- Closes the oil chamber at the back of a small plunger pump and carries its oil fittings.
- Datum: centre of the crankcase's flat mouth, level with the crankshaft. The opening is 94 mm wide and 95 mm high, with 14 mm corners; the rim round it is about 119 × 109 mm.
- Four M6 × 16 screws with lock washers, at ±50.5 mm across and ±48.5 mm up.
- Seal: a 115 × 2.62 mm O-ring. The crankcase face is plain.
- Sight glass: G3/4, 9 mm of thread, 36 mm flange. The oil stands level with the datum.
- Drain plug: G3/8, 9 mm of thread, 22 mm flange; it should empty nearly all the oil.
- Splashed warm oil at no real pressure; vibration.
- 3,000 a year.

Bosses, ribs and a seal groove in one part, 3,000 times a year, suit a die casting in aluminium A380. Only the sealing face, the two fitting seats and their threads are then machined.

The holes in both fitting bosses are cored, tapering inward from 23.6 to 22.6 mm for the sight glass and from 14.4 to 13.4 mm for the drain, which leaves the tapping drills at most 1 mm a side. Solid bosses would be about 10 mm thick, so they would cool last and the threads would be cut in porous metal. The sides of the O-ring groove and of the ribs, and the ribs' ends at the screw heads, have 2° of draft, like the rim: parallel to the die's draw, they would drag as the casting is pushed out.

The cover is 7 mm thick at the rim and rises to a 13 mm roof. It is hollowed from behind, so most of the wall stays near 4 mm and cools evenly. Two crossed ribs run toward the screws.

The O-ring groove is 3.4 mm wide at the sealing face, about 3.3 mm at its floor, and 2 mm deep, which squeezes the 2.62 mm cord by 24%. Its 18 mm corners pass inside the screw holes and leave about 1.4 mm of metal there.

The sight glass sits at the centre, where the oil level is. The drain is 35 mm lower, so its hole reaches within about 5 mm of the chamber's floor. Both bosses are deep enough for the full 9 mm of thread.

CAD program (CadQuery, mm):

```python
"""Crankcase cover, drawn lying on its sealing face. Origin at the datum; as fitted, Y points up and Z out of the crankcase."""

import cadquery as cq
from math import atan2, degrees

SIDES = (-1, 1)
G38 = 16.7
G34 = 26.4
STOCK = 0.6
RIM_HALF = (58, 54.5)
COVER_SCREW = (50.5, 48.5)
COVER_T, GROOVE_HALF, GROOVE_W, GROOVE_DEPTH = 7, (50, 50.6), 3.4, 2
DRAFT = 0.035  # tangent of 2 degrees
GLASS_AT, DRAIN_AT = (0, 0, 16), (0, -35, 12)


def corners(a, b):
    return [(i * a, j * b) for i in SIDES for j in SIDES]


def turned(points, at=(0, 0, 0)):
    """A round body about the vertical through 'at', from its (radius, height) profile."""
    return cq.Workplane("XZ", origin=at).polyline(points).close().revolve(360, (0, 0), (0, 1))


def slab(half, radius, z=0):
    sketch = cq.Sketch().rect(2 * half[0], 2 * half[1]).vertices().fillet(radius)
    return sketch.moved(cq.Location((0, 0, z)))


def groove_side(s, z):
    """The O-ring groove's outer or inner side at height z: GROOVE_W apart on the sealing face, closer at the floor."""
    offset = s * (GROOVE_W / 2 - DRAFT * z)
    return slab([h + offset for h in GROOVE_HALF], 18 + offset, z)


COVER_SCREWS = corners(*COVER_SCREW)


def rim_outline():
    """The rim's outline, the same as round the crankcase's mouth: widest level with the crankshaft."""
    half, high = RIM_HALF
    points = [(half + 1.5, 0), (half, high), (-half, high), (-half - 1.5, 0), (-half, -high), (half, -high)]
    return cq.Sketch().polygon(points + points[:1]).vertices(">Y or <Y").fillet(7)


# place, spot face diameter, thread's major diameter (the tapping drill is smaller), depth
COVER_HOLES = [(GLASS_AT, 39, G34, 13),
               (DRAIN_AT, 24, G38, 12)]


def cover_casting():
    ribs = (
        cq.Workplane("XZ")
        .polyline([(-66, 6), (66, 6), (66, 9), (26, 15.3), (-26, 15.3), (-66, 9)])
        .close()
        .extrude(3, both=True)
        .intersect(cq.Workplane().rect(140, 4.4).extrude(16, taper=2))  # drafted sides, about 3.6 apart
    )
    roof = cq.Workplane().placeSketch(slab((49, 49), 5, COVER_T), slab((20, 20), 3, 13)).loft()
    room = (
        cq.Workplane()
        .placeSketch(slab((45, 45), 13, -STOCK), slab((44, 44), 12, 3), slab((19, 19), 3, 9.5))
        .loft(ruled=True)
    )
    gland = [
        cq.Workplane()
        .placeSketch(groove_side(s, -STOCK), groove_side(s, GROOVE_DEPTH))
        .loft(ruled=True)
        for s in SIDES
    ]

    cover = (
        cq.Workplane(origin=(0, 0, -STOCK))
        .placeSketch(rim_outline())
        .extrude(COVER_T + STOCK, taper=2)
        .union(roof)
    )
    for s in SIDES:
        angle = s * degrees(atan2(COVER_SCREW[1], COVER_SCREW[0]))
        cover = cover.union(ribs.rotate((0, 0, 0), (0, 0, 1), angle))
    cover = (
        cover.cut(room)
        .union(turned([(0, -9), (18.3, -9), (18.5, -6), (18, STOCK), (0, STOCK)], GLASS_AT))
        .union(turned([(0, -9), (11.3, -9), (11.5, -3.5), (11.25, STOCK), (0, STOCK)], DRAIN_AT))
        .cut(gland[1].cut(gland[0]))
        # cored holes, drilled and tapped later
        .cut(turned([(0, -10), (11.3, -10), (11.8, STOCK), (0, STOCK)], GLASS_AT))
        .cut(turned([(0, -10), (6.7, -10), (7.2, STOCK), (0, STOCK)], DRAIN_AT))
    )
    screw = turned([(0, -STOCK), (3.3, -STOCK), (3.5, COVER_T), (5.5, COVER_T), (5.7, 12), (0, 12)])
    for at in COVER_SCREWS:
        cover = cover.cut(screw.translate((*at, 0)))
    return cover


# machine the sealing face flat
below = cq.Workplane(origin=(0, 0, -5)).box(150, 150, 5, centered=(True, True, False))
cover = cover_casting().cut(below)

for at, spot, tap, depth in COVER_HOLES:
    cover = cover.cut(cq.Workplane(origin=at).circle(spot / 2).extrude(6))
    cover = cover.cut(cq.Workplane(origin=at).circle(tap / 2).extrude(-depth))

result = cover
```
